Behind the roll servo of a drone's camera gimbal stands an upright that holds the rear roll bearing. We need 1,000 a year. With z up from the roll axis and y sideways, the flanged bearing is 6 mm outside and 2.5 wide, and the camera's overhang lifts it with up to 21 N. Two side plates, 2 mm thick at y = ±10.5, meet this part from the front with 8 mm tabs at z = 17 and 37. The servo is 12.2 mm wide and reaches from z = 23 to 55.4 over its ears. It must come out backward for replacement without breaking any bonded joint.

The servo has to pass through the place where this part stands, so the upright becomes a fork. A notch 13.4 mm wide, open at the top, runs down to z = 22. It clears the servo by 0.6 mm at each side and 1 mm below.

I stop the plate at z = 46, 5 mm above the upper tab slots. The servo's upper ear simply passes over it. Beside the notch each prong is 7.8 mm wide and keeps at least 1.9 mm on either side of its tab slot, beside the corner reliefs.

The lift of 21 N acts below the notch, where the plate is whole. There the bearing is bonded in a 6.04 mm hole, with 5 mm of material down to the rounded lower end. A flat 2 mm plate of phenolic laminate is strong enough, and routing cuts the notch, slots and bearing hole in one clamping, so they stay in line.

CAD program (CadQuery, mm):

```python
"""Hanger rear, drawn lying flat: x is the brief's y (sideways) and y is its z (up), from the roll axis."""

import cadquery as cq

BOND = 0.04  # room for retaining compound or epoxy in a bonded seat
SHEET = 2
TAB, TAB_PLAY, RELIEF = 8, 0.1, 1.6  # reliefs let the cutter clear a tab's corners
HANGER_HALF = 14.5
HANGER_SIDE_Y = 10.5
HANGER_NOSE = 8
SERVO_WAY_W, SERVO_WAY_Z = 13.4, 22  # the roll servo comes out aft through this notch
REAR_TOP = 46
REAR_TABS = (17, 37)
PIVOT_D = 6
PIVOT_SEAT_D = PIVOT_D + BOND


def both_sides(corners):
    """Corners (x, y), followed by their mirror images across x = 0."""
    return [*corners, *((-x, y) for x, y in reversed(corners) if x)]


def mortise():
    """A slot for a tab, lying along y, relieved at its ends."""
    slot = cq.Workplane("XY").rect(SHEET + TAB_PLAY, TAB + TAB_PLAY).extrude(SHEET)
    reliefs = (
        cq.Workplane("XY")
        .rarray(SHEET + TAB_PLAY, TAB + TAB_PLAY - RELIEF, 2, 2)
        .circle(RELIEF / 2)
        .extrude(SHEET)
    )
    return slot.union(reliefs)


def hanger(top, tab_heights):
    plate = (
        cq.Workplane("XY")
        .polyline(both_sides([(5, -HANGER_NOSE), (HANGER_HALF, 5), (HANGER_HALF, top)]))
        .close()
        .extrude(SHEET)
        .edges("|Z and (not >Y)")
        .fillet(6)
        .edges("|Z and >Y")
        .fillet(1)
    )
    plate = plate.cut(cq.Workplane("XY").circle(PIVOT_SEAT_D / 2).extrude(SHEET))
    for s in (-1, 1):
        for z in tab_heights:
            plate = plate.cut(mortise().translate((s * HANGER_SIDE_Y, z, 0)))
    return plate


servo_way = (
    cq.Workplane("XY")
    .center(0, REAR_TOP)
    .rect(SERVO_WAY_W, 2 * (REAR_TOP - SERVO_WAY_Z))
    .extrude(SHEET)
    .edges("|Z")
    .fillet(2)
)

result = hanger(REAR_TOP, REAR_TABS).cut(servo_way)
```
